Inboard cover of a wheel with a motor inside. It turns with the wheel about a fixed axle.
- Datum: the wheel's mid-plane; all distances inboard, in mm.
- Hub shell: mouth at 21, bore 146, flange 164 across with six M3 threads on a 156.4 circle.
- Carries the outer ring of a 6002 bearing (32 mm) from 10 to 19, and outboard of the arm a 26 × 7 mm lip seal.
- A fixed plate on the arm begins at 29.7.
- Holds a bonded encoder ring on a 138.8 mm cup, facing the motor; it must run true.
- Static seal to the shell: O-ring of 1.5 mm cord.
- Up to 590 N radially at the bearing; the motor's air gap is 0.5 mm.
- Spray and grit. 600 a year.

Bearing, encoder and shell must share one axis, or the 0.5 mm air gap closes on one side. So I turn the cover from 6061-T6 and cut its spigot, bearing seat and seal seat in one chucking. A casting would need the same cuts, plus a tool.

The spigot is 145.96 mm in the 146 mm bore and 5 mm long. Its groove is 1.2 mm deep to the bore, which squeezes the 1.5 mm cord by a fifth. Inside, a 139 mm bore centres the encoder's cup, and the web's turned face sets its depth.

Between spigot and bearing boss the web is only 2.5 mm thick. The 590 N act at the bearing's middle, 7.75 mm outboard of the web's. So they load it in its plane, where a disc is stiff, but also bend it with 590 × 7.75 = 4.6 N m. As a plate clamped at 69.5 mm radius round a rigid boss of 19.5 mm, it sees about 31 MPa, reversed at each turn; 6061-T6 endures about 95. The boss tilts by 0.0015 rad, which shifts the bearing by 0.01 mm, little beside the air gap.

The boss reaches in to hold the bearing's full width. On the other side a coned nose houses the lip seal and ends at 28.5 mm, 1.2 mm short of the arm's plate. Anodising protects it against salt.

The model, in CadQuery:

```python
"""Hub cover. z = 0 is the wheel's mid-plane and z runs outboard, so distances inboard are negative."""

import math
import cadquery as cq


def ring_of(radius, count, start=0):
    """Evenly spaced points on a circle."""
    return [polar(radius, start + 360 * k / count) for k in range(count)]


def polar(radius, angle):
    return radius * math.cos(math.radians(angle)), radius * math.sin(math.radians(angle))


CLEAR = {3: 3.4, 4: 4.5, 5: 5.5, 6: 6.6, 12: 12.3, 16: 16.2, 22: 22.3}
BEARINGS = {6001: (12, 28, 8, 17.1), 6002: (15, 32, 9, 20.4), 6004: (20, 42, 12, 27)}  # bore, outside, width, inner ring
SEATS = {number: sizes[1] - 0.02 for number, sizes in BEARINGS.items()}  # ISO 286 N7, for bearings with C3 play
PILOT_PLAY = 0.04
RIM_FLANGE_D = 164
HUB_BORE = 146
HUB_MOUTH = -21
COVER_T, COVER_SPIGOT, COVER_SPIGOT_BORE, COVER_BOSS_D, COVER_NOSE = 2.5, 5, 139, 39, -28.5
ORING_GROOVE_D = 143.6
ORING_GROOVE_Z = (-19.6, -17.6)
SEAL = (15, 26, 7)  # DIN 3760
INNER_BEARING_Z = -19
AXLE_COLLAR = (-10, -4)
COVER_SCREWS = ring_of(78.2, 6)


def bore(points, d, start, end):
    """Round holes at points of a plane, between two distances from it."""
    return cq.Workplane("XY").workplane(offset=start).pushPoints(points).circle(d / 2).extrude(end - start)


def half_section(corners):
    """(radius, z) points from corners (diameter, z) or (diameter, z, chamfer)."""
    spots, points = [cq.Vector(c[0] / 2, c[1]) for c in corners], []
    for k, corner in enumerate(corners):
        near = (spots[k - 1], spots[(k + 1) % len(spots)])
        points += [spots[k] + (n - spots[k]).normalized() * corner[2] for n in near] if len(corner) > 2 else [spots[k]]
    return [(p.x, p.y) for p in points]


def turned(corners):
    """A body of revolution about z."""
    return cq.Workplane("XZ").polyline(half_section(corners)).close().revolve(360, (0, 0), (0, 1))


SPIGOT_D, SPIGOT_Z = HUB_BORE - PILOT_PLAY, HUB_MOUTH + COVER_SPIGOT
HUB_COVER = [(SEAL[1], COVER_NOSE, 0.5), (33, COVER_NOSE), (43, HUB_MOUTH - COVER_T), (RIM_FLANGE_D, HUB_MOUTH - COVER_T, 0.5), (RIM_FLANGE_D, HUB_MOUTH), (SPIGOT_D, HUB_MOUTH),
             (SPIGOT_D, ORING_GROOVE_Z[0]), (ORING_GROOVE_D, ORING_GROOVE_Z[0]), (ORING_GROOVE_D, ORING_GROOVE_Z[1]), (SPIGOT_D, ORING_GROOVE_Z[1]), (SPIGOT_D, SPIGOT_Z, 0.4),
             (COVER_BOSS_D, SPIGOT_Z), (COVER_BOSS_D, AXLE_COLLAR[0], 0.5), (SEATS[6002], AXLE_COLLAR[0], 0.5), (SEATS[6002], INNER_BEARING_Z), (SEAL[1], INNER_BEARING_Z)]


def annular_pocket(inner, outer, start, end):
    return turned([(inner, start), (outer, start), (outer, end), (inner, end)])


result = (
    turned(HUB_COVER)
    .cut(annular_pocket(COVER_BOSS_D, COVER_SPIGOT_BORE, HUB_MOUTH, SPIGOT_Z))
    .cut(bore(COVER_SCREWS, CLEAR[3], HUB_MOUTH - COVER_T, HUB_MOUTH))
)
```
